The outside of a small vehicle's wheel needs a removable cover that also holds the tyre on. A loose rim ring surrounds the wheel's hub housing, 160 mm in diameter, and keeps the tyre's outer bead in place. The ring has a ledge flush with the housing's outer face, from 160.2 to 176 mm diameter, and a lip round it that stands 3 mm further out. The part lies on both faces and must stop the ring from coming off when the tyre pushes sideways with 400 N. The housing offers six M3 threads, 7 mm deep, on a 152 mm circle. Kerbs and stones scrape the wheel's outside, and mechanics undo the part for every tyre change. Make 400 a year.

A flat disc covers the housing and overlaps the ring's ledge. I cut it from 2 mm 5052-H32 sheet on the laser, then drill and countersink it in a jig.

At 175 mm diameter it leaves 0.5 mm all round inside the lip and covers the ledge by 7.4 mm. The sheet ends 1 mm below the lip, so the ring meets a kerb first. If the 400 N falls on a third of the rim, about 8 mm outside the screw circle, two screws hold it with 200 N each. Counting only some 16 mm of sheet beside each head, 200 N x 8 mm / (16 x 2² / 6 mm³) gives about 150 MPa. The H32 temper yields at about 190 MPa, so the sheet holds; soft 5052 would not.

The six M3 screws are countersunk. Their 6.72 mm heads need 1.7 mm of depth, which 2 mm sheet just gives, and no head stands out to be scraped off. Six screws are all that a mechanic undoes to free the ring.

The model, in FreeCAD:

```python
"""Wheel disc."""

import math
import FreeCAD as App
import Part
from FreeCAD import Vector

DISC_D = 175
DISC_T = 2
DISC_PCD = 152
RIM_SCREWS = 6
CLEAR = {3: 3.4, 4: 4.5, 5: 5.5, 6: 6.6, 8: 9}
SUNK_HEAD = {3: 6.72, 6: 13.44}


def ring(diameter, count, first=0):
    return [(diameter / 2 * math.cos(a), diameter / 2 * math.sin(a)) for a in (math.radians(first + 360 * k / count) for k in range(count))]


DISC_HOLES = ring(DISC_PCD, RIM_SCREWS, 30)

disc = Part.makeCylinder(DISC_D / 2, DISC_T)
sink_r = SUNK_HEAD[3] / 2
sink_depth = sink_r / math.tan(math.radians(90 / 2))
for x, y in DISC_HOLES:
    hole = Part.makeCylinder(CLEAR[3] / 2, DISC_T + 2, Vector(x, y, -1))
    sink = Part.makeCone(0, sink_r, sink_depth, Vector(x, y, DISC_T - sink_depth))
    disc = disc.cut(hole).cut(sink)

result = disc.removeSplitter()
Part.show(result)
```
